A spraying drone carries its tank module between its four legs. One of these parts on each leg takes a quarter of it.

- Leg: a laminate tube, 20 mm outside with a 1.5 mm wall, leaning by 20°. It may not be drilled.
- Tank: two M5 bolts that run fore and aft, 7 mm above and below the part's middle, 22 mm from the leg's axis on the inner side.
- Load: the module weighs 24 kg. In a 2 g landing each part bears 118 N.
- Height on the leg must be adjustable, so that all four line up with the tank.
- Tanks are taken off and cleaned daily; liquid fertiliser runs down the legs.
- 12,000 a year.

Since the tube can't be drilled, friction has to hold the tank. A slit collar does that and slides freely until it is tightened. Glass-filled nylon stands the fertiliser, and at this volume injection moulding makes collar, ears and lug in one.

The collar is 46 mm long with a 3.5 mm wall, which spreads the grip over the thin tube. Two M4 screws, 14 mm apart, close the slit. Their ears are 11 mm thick together.

The bore is moulded small, 19.6 mm at its wide end, because its core needs draft. A tapered bore would grip at one end only, so it is drilled to a parallel 20 mm.

Opposite the slit stands a 4.5 mm lug with two 5.5 mm holes for the tank's bolts. It tapers from nearly the collar's full length to 24 mm at its end. The load's moment about the leg, 118 N × 22 mm = 2.6 N m at most, thus enters over a long root.

CAD program (CadQuery, mm):

```python
"""Tank clamp. A slit collar, with a lug on its inner side for the tank's M5 bolts."""

import cadquery as cq

DRAFT = 1
RIB_DRAFT = 0.6
M4_FREE = 4.5
M5_FREE = 5.5
LEG_D = 20
SOCKET_TUBE_D = 27
PINCH_T, PINCH_U, PINCH_REACH = 11, 20.5, 27
TANK_CLAMP_L = 46
TANK_SCREW_S = 7
TANK_LUG_T, TANK_LUG_REACH, TANK_HOLE_U = 4.5, 30, 22


def lug(points, thickness):
    """A lug with rounded corners that narrows by its draft to both sides of the XZ plane."""
    profile = cq.Sketch().polygon(points + points[:1]).vertices().fillet(2)
    return (
        cq.Workplane("XZ")
        .placeSketch(profile)
        .extrude(thickness / 2, taper=DRAFT)
        .mirror("XZ", union=True)
    )


def pinch_slit(length):
    """The slit of a leg clamp, from z = 0 upward; it narrows by its draft."""
    return (
        cq.Workplane("XY")
        .center((PINCH_REACH + 6) / 2, 0)
        .rect(PINCH_REACH + 6, 2.2)
        .extrude(length, taper=RIB_DRAFT)
    )


def cross_holes(u, d):
    """A pair of screw holes across a lug."""
    return (
        cq.Workplane("XZ")
        .pushPoints([(u, -TANK_SCREW_S), (u, TANK_SCREW_S)])
        .circle(d / 2)
        .extrude(PINCH_T, both=True)
    )


half = TANK_CLAMP_L / 2
pinch_lug = lug([(8, -half + 2), (PINCH_REACH, -12), (PINCH_REACH, 12), (8, half - 2)], PINCH_T)
tank_lug = lug([(-8, half - 1), (-TANK_LUG_REACH, 12), (-TANK_LUG_REACH, -12), (-8, -half + 1)], TANK_LUG_T)
bore = cq.Workplane("XY").circle(LEG_D / 2).extrude(TANK_CLAMP_L, both=True)

clamp = (
    cq.Workplane("XY", origin=(0, 0, -half))
    .circle(SOCKET_TUBE_D / 2)
    .extrude(TANK_CLAMP_L)
    .edges("%CIRCLE")
    .chamfer(0.8)
    .union(pinch_lug)
    .union(tank_lug)
    .cut(bore)
    .cut(pinch_slit(TANK_CLAMP_L).translate((0, 0, -half)))
    .cut(cross_holes(PINCH_U, M4_FREE))
    .cut(cross_holes(-TANK_HOLE_U, M5_FREE))
)

result = clamp
```
